In a micro servo's reduction train, this compound gear links a fast plastic pinion to a slow steel wheel. Heights are from the pad under it (mm).
- It spins on a fixed 0.8 mm steel pin, between the pad and another gear at Z 2.2.
- Input: nylon pinion, 11 teeth, module 0.15, 20 degrees, shift +0.3, Z -0.15 to 0.95, reducing 43:11.
- Output: steel wheel, 31 teeth, module 0.2, shift -0.07, Z 1.1 to 2.05, reducing 31:9.
- Both partners turn about one axis, 4.05 from this pin.
- Nothing may reach beyond 3.4 from the pin, where a spindle and the housing stand.
- Worst load, with the servo blocked: 3.0 N at the output teeth.
- Greased, 4,400 rpm on 4.8 V. Yearly need: 200,000.

The output teeth decide the material. With 3.0 N on 0.95 mm of face at module 0.2 and a form factor of 0.33, the root stress is about 48 MPa. Moist nylon would be at its limit. Acetal yields near 65 MPa, so it holds with a modest margin and can still be moulded cheaply.

The wheel has 43 teeth with a shift of -0.3. Its tips reach 3.33 mm, inside the 3.4 mm allowed. It is 0.85 mm thick and stops 0.2 mm short of the steel wheel's level.

The pinion has 9 teeth, so I shift it by +0.33 to avoid weak, undercut roots. It covers the steel wheel's full width.

A 1.35 mm collar, 0.1 mm high, takes the rubbing from the gear above. The bore is reamed to 0.83 mm for 0.03 mm of play, with 0.3 mm of wall left under the pinion's roots.

CAD program (FreeCAD, mm):

```python
"""Gear 2. Z 0 is its underside, 0.05 above the pad, with the pinion upward.

The tables and the code serve all four compound gears of the train; index 1 is this one.
"""

import math
import FreeCAD as App
import Part
from FreeCAD import Vector

UPPER_SEAM = 11
RUN_PLAY = 0.03  # on the diameter, in the reamed bores of the plastic gears, such as this one
FINE_PLAY = 0.015  # on the diameter, in the reamed bores of the steel gears; not used here
END_PLAY = 0.05  # between the turning pieces and at their ends
BORE_BREAK = 0.08  # lead-in of the bores under 2 mm
PIN_D = 0.8  # the fixed steel pin on which the gear turns
STAGES = [
    (0.15, 10, 19, 0.3, -0.3, 0.012, 0.012),
    (0.15, 11, 43, 0.3, -0.3, 0.012, 0.012),
    (0.2, 9, 31, 0.33, -0.07, 0.012, 0.012),
    (0.2, 9, 31, 0.35, -0.09, 0.004, 0.024),
    (0.25, 8, 24, 0.4, -0.19, 0.004, 0.02),
]
PRESSURE_ANGLE = 20
LEVELS = [(11.3, 0.6, 13.1), (12.1, 0.85, 14.2), (13.15, 0.95, 15.4), (14.25, 1, 17.15)]
STEEL_GEARS = (2, 3)
GEAR_BORES = [PIN_D + (FINE_PLAY if index in STEEL_GEARS else RUN_PLAY) for index in range(len(LEVELS))]
THRUST_D, THRUST_H = 1.35, 0.1  # a collar over each pinion keeps the teeth's ends from rubbing
WEB_D, WEB_HUB_D, WEB = 4.6, 1.8, 0.45  # the steel wheels are recessed from below


def involute(module, count, shift, backlash):
    """The outline of a spur gear with rounded roots, a tooth on +X."""
    angle = math.radians(PRESSURE_ANGLE)
    base = module * count / 2 * math.cos(angle)
    root, foot, tip = (module * (count / 2 + shift + height) for height in (-1.25, -1, 1))
    start = max(base, foot)
    half_tooth = (math.pi / 2 + 2 * shift * math.tan(angle) - backlash / module) / count + math.tan(angle) - angle

    def flank(radius, tooth, side):
        roll = math.acos(min(base / radius, 1))
        turn = 2 * math.pi * tooth / count + side * (half_tooth - math.tan(roll) + roll)
        return Vector(radius * math.cos(turn), radius * math.sin(turn), 0)

    edges = []
    for tooth in range(count):
        if foot < base:
            edges.append(Part.LineSegment(flank(foot, tooth, -1), flank(base, tooth, -1)).toShape())
        edges.append(Part.Arc(*(flank(r, tooth, -1) for r in (start, (start + tip) / 2, tip))).toShape())
        edges.append(Part.LineSegment(flank(tip, tooth, -1), flank(tip, tooth, 1)).toShape())
        edges.append(Part.Arc(*(flank(r, tooth, 1) for r in (tip, (start + tip) / 2, start))).toShape())
        if foot < base:
            edges.append(Part.LineSegment(flank(base, tooth, 1), flank(foot, tooth, 1)).toShape())
        middle = 2 * math.pi * (tooth + 0.5) / count
        bottom = Vector(root * math.cos(middle), root * math.sin(middle), 0)
        edges.append(Part.Arc(flank(foot, tooth, 1), bottom, flank(foot, tooth + 1, -1)).toShape())
    return Part.Face(Part.Wire(edges))


def pinion(stage):
    module, count, _, shift, _, backlash, _ = STAGES[stage]
    return involute(module, count, shift, backlash)


def wheel(stage):
    module, _, count, _, shift, _, backlash = STAGES[stage]
    return involute(module, count, shift, backlash)


index = 1
cored = None

foot, wide, top = LEVELS[index]
bore = cored or GEAR_BORES[index]
# Only the train's first compound gear (index 0) stands on a hub; here its height is 0
hub = foot - UPPER_SEAM - END_PLAY if index == 0 else 0
underside = Vector(0, 0, -hub)

gear = wheel(index).extrude(Vector(0, 0, wide))
teeth = pinion(index + 1).extrude(Vector(0, 0, top - THRUST_H - foot - wide))
teeth.translate(Vector(0, 0, wide))
collar = Part.makeCylinder(THRUST_D / 2, top - foot + hub, underside)
gear = gear.fuse(teeth).fuse(collar).removeSplitter()

if index in STEEL_GEARS:
    web = Part.makeCylinder(WEB_D / 2, wide - WEB)
    gear = gear.cut(web.cut(Part.makeCylinder(WEB_HUB_D / 2, wide - WEB)))

sink = PIN_D / 2 + BORE_BREAK
gear = gear.cut(Part.makeCylinder(bore / 2, top - foot + hub, underside))
gear = gear.cut(Part.makeCone(sink, 0, sink / math.tan(math.radians(60 / 2)), underside))

result = gear
Part.show(result)
```
